A joint that swings at up to 550 °/s needs a soft end to its travel. Two steel pins, 8 mm in diameter, run on a circle of 26.5 mm radius in curved tracks; design the pad that each meets at the end of its track.

The track is 8.6 mm wide, with a round end, and has a ledge 5 mm below its open face for the pad to lie on. The sprocket's bosses, which carry the pins, pass 0.5 mm above that open face. Take the pin's centre at first touch as the datum: the centre of the track's round end lies 8 mm further along the circle.

Two pads work at once and must take 5 J together within 6° of travel, after which the pins meet metal. Grease is present. Each leg has eight pads, so 40 a year.

Six degrees on a 26.5 mm radius is 2.8 mm. Each pad must absorb 2.5 J in that distance, a mean force of about 900 N, so it needs a hard elastomer: TPU of 60 Shore D, which also stands grease. Forty small pieces a year are milled from sheet; a mould would not pay.

The pad follows the track's curve. It is 8.4 mm wide, for 0.1 mm of room on each side, and 4 mm thick, so it lies 1 mm below the track's open face. Its round back fills the end of the track, so the push goes into the wall over a wide area.

The front is hollow, with a 6 mm radius against the pin's 4 mm. Contact starts on a narrow strip in the middle and widens as the pad gives way, so the force builds up gradually. Along the middle, 8.3 mm of material has to be squeezed by about a third, and that sets the thickness. TPU gives way by bulging and hardly loses volume, and with the pin 2.8 mm in, the track ahead of it holds only about 268 mm³ up to the sprocket's boss. A pad 5 mm thick, level with the open face, would have 333 mm³ and fill the track after 1.4 mm, so the stop would turn hard at half its travel. At 4 mm the pad has 266 mm³, which the track just holds at the full 6°. Before the forty are milled, one of that thickness must show in a press, lying in such a track with the boss's face above it, that it still takes 2.5 J within 2.8 mm.

The part in CadQuery (millimetres):

```python
"""Stop pad. About the joint's axis: a pin on the x axis touches its hollow face, and its round back fills the end of the track."""

import math
import cadquery as cq

STOP_CIRCLE = 26.5
STOP_PIN = 8
STOP_TRACK = 8.6
STOP_PAD, STOP_PAD_LENGTH, STOP_PAD_THICK, STOP_PAD_HOLLOW = 8.4, 8, 4, 6  # width, distance along the circle from the touching pin's centre to that of the track's round end, thickness (leaves room to bulge), radius of its face


def along_track(length):
    return math.degrees(length / STOP_CIRCLE)


def polar(radius, angle):
    a = math.radians(angle)
    return (radius * math.cos(a), radius * math.sin(a))


sweep = along_track(STOP_PAD_LENGTH + (STOP_TRACK - STOP_PAD) / 2)
inner = STOP_CIRCLE - STOP_PAD / 2
outer = STOP_CIRCLE + STOP_PAD / 2

# middle of the round back
end_x, end_y = polar(STOP_CIRCLE, sweep)
out_x, out_y = polar(STOP_PAD / 2, sweep + 90)
back = (end_x + out_x, end_y + out_y)

hollow = (
    cq.Workplane("XY")
    .moveTo(STOP_CIRCLE, STOP_PIN / 2 - STOP_PAD_HOLLOW)
    .circle(STOP_PAD_HOLLOW)
    .extrude(STOP_PAD_THICK, both=True)
)

pad = (
    cq.Workplane("XY")
    .moveTo(inner, 0)
    .lineTo(outer, 0)
    .threePointArc(polar(outer, sweep / 2), polar(outer, sweep))
    .threePointArc(back, polar(inner, sweep))
    .threePointArc(polar(inner, sweep / 2), (inner, 0))
    .close()
    .extrude(STOP_PAD_THICK / 2, both=True)
    .cut(hollow)
)

result = pad
```
